- A soft, grippy cover for the first segment of a prosthetic finger that the public handles and that gets wiped clean.
- Datum: the knuckle axis (x); z along the finger, palm side at -y.
- It covers a printed plastic bone that must stay below about 60 °C. The bone is 15.9 mm wide and reaches from y = -6.1 to 7.6, with 5.6 mm corners. Below z = 6.5 its cheeks are cut flat at y = -3.5 and 5.
- A strip 8.5 mm wide along the palm side stays bare; there the bone rises to y = -8.5.
- The knuckle shaft's head, 4.5 mm across and 0.8 mm high, sits on the bone's +x side. A 2.5 mm drift must reach the shaft from the other side, and follow it through the bone's 2.93 mm hole without stretching it.
- The knuckle housing, with its flanges, is 12 mm wide and turns inside the root through 96.5 degrees.
- The next segment hinges at y = -3, z = 38.5 and closes by 100 degrees.
- Neighbouring fingers stand at a 21.3 mm pitch.
- 200 a year.

A glove would creep under grip, so the skin is moulded on to its bone for good. Two-part silicone is injected cold round the primed bone. It cures at room temperature, which the print bears.

The wall is 1.4 mm. That brings the finger to 18.7 mm wide and leaves 2.6 mm to its neighbour. It also sinks the shaft's 0.8 mm head by 0.6 mm, so that no metal stands out. At the root the silicone fills the bone's flats, and the outside stays round there.

A 4.7 mm hole on one side takes the head, and a 3.5 mm hole on the other lets the drift in, so the finger can come off without cutting the skin. The palm side has an open channel 8.5 mm wide for the bare strip. Both ends are cut back round the knuckle housing and the next segment's swing, so that no silicone is pinched there.

CAD program (CadQuery, mm):

```python
"""Inner skin."""

import math
import cadquery as cq

FAR = 120
SHAFT_RUN = 3
SHAFT_HEAD = (4.5, 0.8)
HEAD_ROOM = 0.2
WHEEL_W = 4
PLATE_T = 1
BUSH_L = 2
BUSH_FLANGE = (5.5, 0.9)
SIDE_PLAY, BUSH_PROUD = 0.1, 0.3  # side load lands on the bushes, which stand proud of the aluminium
SLOT = WHEEL_W / 2 + PLATE_T + SIDE_PLAY + BUSH_PROUD
CHEEK = SLOT - BUSH_PROUD + BUSH_L
LUG = SLOT + 0.9
TOWER_FRONT = 4.75
TOWER_TOP = 9.5
INNER = 38.6
FINGER_W, FINGER_FRONT, FINGER_BACK, FINGER_R, SKIN = 18.7, -7.5, 9, 7, 1.4
ROOT_R = 7
INNER_SPINE = 4.25
JOINT_Y = -3  # the middle joint lies toward the palm side
ROCKER = 9.1
TAIL = 2.8
TAIL_R = 3
JOINT_LUG = 5.55
FLAP_R = 4.5
JOINT_PLAY = 0.25
STOP_Z, STOP_GAP = -1.3, 0.5  # flat faces behind the middle joint take a push on the back-bent finger
GROUND_HEAD = (3, 0.4)
ROOT_GAP, LUG_GAP = CHEEK + BUSH_FLANGE[1] + JOINT_PLAY, LUG + GROUND_HEAD[1] + JOINT_PLAY
ROOT_GAP_END, ROOT_FLATS = 6.5, (-3.5, 5)


def polar(radius, angle):
    return radius * math.cos(math.radians(angle)), radius * math.sin(math.radians(angle))


def joint_at(length):
    """The middle joint's (y, z), seen from the knuckle."""
    return JOINT_Y, math.sqrt(length**2 - JOINT_Y**2)


def prism(corners, half, at=(0, 0)):
    """A prism through corners (y, z), reaching half to each side along X."""
    return cq.Workplane("YZ", origin=(0, *at)).polyline(corners).close().extrude(half, both=True)


def panel(y, z):
    """The corners of a rectangle between the bounds y and z."""
    return [(y[0], z[0]), (y[1], z[0]), (y[1], z[1]), (y[0], z[1])]


def finger_section(inset, bottom, top):
    return (
        cq.Workplane("XY", origin=(0, (FINGER_FRONT + FINGER_BACK) / 2, bottom))
        .rect(FINGER_W - 2 * inset, FINGER_BACK - FINGER_FRONT - 2 * inset)
        .extrude(top - bottom)
        .edges("|Z")
        .fillet(FINGER_R - inset)
    )


def inner_blank(length):
    """The inner segment between its two rounded ends."""
    joint = joint_at(length)
    root_end = (
        cq.Workplane("YZ")
        .moveTo(FINGER_BACK + 1, 0)
        .lineTo(*polar(ROOT_R, -50))
        .threePointArc(polar(ROOT_R, -120), polar(ROOT_R, 190))
        .lineTo(FINGER_FRONT - 1, 5)
        .lineTo(-FAR, 5)
        .lineTo(-FAR, -FAR)
        .lineTo(FAR, -FAR)
        .close()
        .extrude(FAR, both=True)
    )
    stop = STOP_Z - STOP_GAP
    joint_end = prism([(-8, FAR), (-8, -10.4), (-0.9, -5.2), (0, stop), (FAR, stop), (FAR, FAR)], FAR, joint)
    flap = cq.Workplane("YZ", origin=(0, *joint)).circle(FLAP_R + 0.4).extrude(FAR, both=True)
    return (
        finger_section(0, -ROOT_R, joint[1])
        .cut(prism(panel((-FAR, 0), (-FAR, FAR)), INNER_SPINE))
        .cut(root_end)
        .cut(joint_end)
        .cut(flap)
    )


def inner_reliefs(body, length):
    """Room for the knuckle housing and for the swing of the outer segment's tail."""
    swing = ROCKER + TAIL_R + 0.3
    corner = polar(swing, -38)
    front, top = TOWER_FRONT - 0.4, TOWER_TOP + 0.5
    housing = prism([(-FAR, -FAR), (FAR, -FAR), (FAR, top), (front, top), (front, 0), (-FAR, 0)], CHEEK + JOINT_PLAY)
    root = prism(panel((-FAR, FAR), (-FAR, ROOT_GAP_END)), ROOT_GAP)
    lugs = prism([(-FAR, 0), (FAR, 0), (FAR, 7.4), (-1.2, 7.4), (-2.1, 11.2), (-FAR, 11.2)], LUG_GAP)
    tail = (
        cq.Workplane("YZ", origin=(0, *joint_at(length)))
        .moveTo(-8, 0)
        .lineTo(-8, -swing)
        .lineTo(0, -swing)
        .threePointArc(polar(swing, -64), corner)
        .lineTo(FAR, corner[1])
        .lineTo(FAR, 0)
        .close()
        .extrude(TAIL + JOINT_PLAY, both=True)
    )
    return body.cut(housing).cut(root).cut(lugs).cut(tail)


def root_flats(bone):
    """Blunts the edges of the bone's two root cheeks; the skin fills them out."""
    front, back = ROOT_FLATS
    for y in ((-FAR, front), (back, FAR)):
        bone = bone.cut(prism(panel(y, (-FAR - 1, ROOT_GAP_END)), FAR))
    return bone


def pin_ways(body):
    """Holes in a skin for a pin's head and, opposite, for the drift that takes it out"""
    head = cq.Workplane("YZ").circle((SHAFT_HEAD[0] + HEAD_ROOM) / 2).extrude(FAR)
    drift = cq.Workplane("YZ").circle((SHAFT_RUN + 0.5) / 2).extrude(FAR, both=True)
    return body.cut(head).cut(drift)


def make_skin(length):
    skin = inner_blank(length).cut(root_flats(finger_section(SKIN, -FAR, FAR)))
    skin = inner_reliefs(skin, length)
    skin = skin.cut(prism(panel((-FAR, 0), (-9, 0)), JOINT_LUG, joint_at(length)))
    return pin_ways(skin)


result = make_skin(INNER)
```
